A hinged bed of about 30 kg folds up and is locked with a pull-out pin. This lug, on the bed's left rail, carries the pin's guide and the screw that stops the fold. Two a year.

Datum: the hinge axis, x along the bed, z square to it.
- Rail: steel tube 30 mm wide, with a 2 mm wall and corners rounded by 8 mm, its underside at z -20, starting at x -20.
- Pin guide: a steel bush, 20 mm outside and 28 mm long, at x 24, z -93.
- Stop screw: M10, at x 14, z -42. It runs in a slot of a fixed plate beside the lug.
- That plate's face is 5 mm inboard of the rail's inner side. Nothing may rub on it.

The worst load is a 2 g jolt with the bed folded and its gas springs dead: 2.7 kN at the pin, square to the line to the hinge, and 15 mm out of the lug's plane. Painted, indoor use.

The pin's force acts almost along the rail, 73 mm below it. At the weld that makes 2.7 kN x 73 mm = 197 N m. An 8 mm plate that spreads to 84 mm along the rail takes it at 21 MPa, so bending is no issue in S235.

The thickness is there for the twist. The fixed plate pushes on the pin 15 mm to one side, which gives 40 N m. Across the 53 mm neck just above the guide this makes 40 N m / (0.30 x 53 mm x (8 mm)²), about 40 MPa of shear. At 4 mm it would be nearly four times that.

The lug is laser-cut flat and welded under the rail, 2 mm out from its inner side, which leaves 7 mm to the fixed plate. The inner 6 mm of its thickness lie under the rail's rounded corner, where a gap opens to 2.7 mm; the weld on that side must fill it. The guide bush goes through a 20.2 mm hole and is welded in. The stop screw's hole is drilled to 10.2 mm: a close fit, because its play would show as slack at the fold stop. The lower corners are rounded by 17 mm.

CAD program (CadQuery, mm):

```python
"""Latch lug. Welded under the left rail."""

import cadquery as cq

SLEEVE_D = 20
BED_RAIL_H = 40
CHEEK_T = 8
LATCH_AT = (24, -93)
FOLD_STOP_AT = (14, -42)


def side_view(y):
    """The plane at y, drawn in x and z; it extrudes toward -y."""
    return cq.Workplane("XZ", origin=(0, y, 0))


x, z = LATCH_AT
lug = (
    side_view(CHEEK_T)
    .polyline([(-6, -BED_RAIL_H / 2), (-6, -56), (x - 18, z - 20), (x + 16, z - 20), (x + 54, -BED_RAIL_H / 2)])
    .close()
    .moveTo(*LATCH_AT)
    .circle((SLEEVE_D + 0.2) / 2)
    .moveTo(*FOLD_STOP_AT)
    .circle(10.2 / 2)
    .extrude(CHEEK_T)
)
lug = lug.edges("|Y").edges("<Z").fillet(17)
lug = lug.edges("|Y").edges(cq.selectors.NearestToPointSelector((-6, CHEEK_T / 2, -56))).fillet(30)

result = lug
```
